Under a pallet fork's base, a turning pinion hangs between two wall lugs and needs an enclosure below and at its two open sides. 240 are needed a year.

- Each lug is 160 mm wide and 20 mm thick; their outer faces are 266 mm apart. The lower corners are cut off 6 × 45°.
- The lugs hang 90 mm below the walls' lower edge.
- Each lug's lower edge has two M10 threads, 62 mm to either side of the lug's middle. The two rows are 246 mm apart.
- The pinion's teeth come within 3 mm of the plane of the lugs' lower edges.

The pan carries only its own weight, in a dry warehouse.

A channel folded from 2 mm DC01 does the whole job: its web closes the bottom, and its two sides rise past the lugs' edges. The lugs themselves close the other two faces, so no end walls are needed.

The web lies flat against the lugs, which keeps the full 3 mm to the pinion. The channel is 166 mm wide outside and 162 mm inside, leaving 1 mm at each edge of the lugs. Its 3 mm inner bends fit in the space left by the cut corners. The length is 266 mm, flush with the lugs' outer faces.

The sides are 88 mm high overall and end 4 mm below the walls, so they cannot hold the web off its seat. Four 11 mm holes take M10 screws from below. Laser cutting and two folds need no special tool.

The model, in CadQuery:

```python
"""Pinion pan. Closes the lugs that carry no drive; drawn upside down."""

import cadquery as cq

CLEAR = {5: 5.5, 6: 6.6, 8: 9, 10: 11, 12: 13.5}  # clearance holes


def both(*values):
    """The values on both sides of the middle."""
    return sorted({s * v for v in values for s in (-1, 1)})


PLATE_Y = 113
PLATE_T = 20
PLATE_OUT = PLATE_Y + PLATE_T
LUG_W = 160
LUG_BOLT_X = 62
PAN_T, PAN_R, PAN_H = 2, 3, 88


def channel_section(plane, width, high, t, r):
    """A bent channel, open downward, with the outside of its web on v = 0."""
    return (
        plane.moveTo(0, 0)
        .hLineTo(-width / 2 + r + t)
        .tangentArcPoint((-(r + t), -(r + t)))
        .vLineTo(-high)
        .hLine(t)
        .vLineTo(-(r + t))
        .tangentArcPoint((r, r))
        .hLineTo(0)
        .mirrorY()
    )


LUG_BOLTS = [(x, y) for x in both(LUG_BOLT_X) for y in both(PLATE_Y + PLATE_T / 2)]
PAN_W = LUG_W + 2 * PAN_T + 2

pan = channel_section(
    cq.Workplane("XZ", origin=(0, PLATE_OUT, 0)), PAN_W, PAN_H, PAN_T, PAN_R
).extrude(2 * PLATE_OUT)
pan = pan.cut(
    cq.Workplane("XY").pushPoints(LUG_BOLTS).circle(CLEAR[10] / 2).extrude(-PAN_T)
)

result = pan
```
